- Job: close the lit window of a floor robot's push button from behind, guide the button, and work its switch.
- Datum: the button's inner ceiling, z = 0, with its centre as origin.
- Button: a round recess 26.15 mm across and 1.5 mm deep; two pegs of 1.7 x 2.5 mm at x = ±10.
- Guides: a greased tube under each peg, up to 7.5 mm outside. Its top is at z = -4, its floor at -41.4. The bore narrows from 4.4 to about 3.75 mm.
- Switch: plunger tip at z = -9.2, on the centre. A coil spring of 7.2 mm inside diameter pushes up round it.
- Travel: 2.5 mm, ending on the tubes' tops. Fingers press up to 21 mm off centre; a foot may press by accident.
- A lamp shines from below.
- 100,000 a year.

One clear piece can do all three jobs. I mould it in polycarbonate, because long thin legs in a brittle clear plastic would snap.

A 26 mm disc, 1.5 mm thick, fills the recess. Its underside is then 2.5 mm above the tubes, so they stop it exactly at the end of travel and take a foot's load.

Two legs start at 4.2 mm and taper by half a degree a side, like the bores. They run 34.6 mm deep. For a press 21 mm off centre at a friction of 0.2, 2 x 0.2 x 21 / 34.6 = 0.24, far below the 1 at which a guide jams. Each leg has a 1.8 mm hole for the button's peg, which sets it square before gluing.

A central stem, 6.4 mm across, fits inside the spring and ends at the plunger's tip. It is hollow from above, which leaves walls of about 1.4 mm and avoids a thick lump behind the window.

The model, in FreeCAD:

```python
"""Lens. The button's inner ceiling, z = 0 in the brief, lies at z = 53.2 here."""

import math
import FreeCAD as App
import Part
from FreeCAD import Vector

DRAFT = 1
BUTTON_TOP = 55
BUTTON_T = 1.8
LENS_D, LENS_T, STEM_D = 26, 1.5, 6.4
LENS_Z = BUTTON_TOP - BUTTON_T - LENS_T
GUIDES = [(-10, 0), (10, 0)]
LEG_D = 4.2
LEG_Z = 14.6
LEG_CORE = (1.8, 5.5)
SWITCH = 8.5
PLUNGER_H = 5.5
BOARD_TOP = 30


def lean(height, draft=DRAFT):
    return abs(height) * math.tan(math.radians(draft))


def post(d, z0, z1, draft=DRAFT, x=0, y=0):
    """A round boss or hole at x, y, d across at z0 and narrowing to z1."""
    height = z1 - z0
    return Part.makeCone(d / 2, d / 2 - lean(height, draft), abs(height),
                         Vector(x, y, z0), Vector(0, 0, height))


top, tip = LENS_Z + LENS_T, BOARD_TOP + SWITCH + PLUNGER_H
lens = post(LENS_D, LENS_Z, top)
lens = lens.fuse(post(STEM_D, LENS_Z, tip)).removeSplitter()
root = min([e for e in lens.Edges if abs(e.CenterOfMass.z - LENS_Z) < 0.01], key=lambda e: e.Length)
lens = lens.makeFillet(0.4, [root])
lens = lens.cut(post(STEM_D - 2.8, top, tip + LENS_T))
for x, y in GUIDES:
    lens = lens.fuse(post(LEG_D, LENS_Z, LEG_Z, 0.5, x, y)).removeSplitter()
    lens = lens.cut(post(LEG_CORE[0], top, top - LEG_CORE[1], x=x, y=y))
lens = lens.makeChamfer(0.4, [e for e in lens.Edges if abs(e.CenterOfMass.z - LEG_Z) < 0.01])

result = lens
Part.show(result)
```
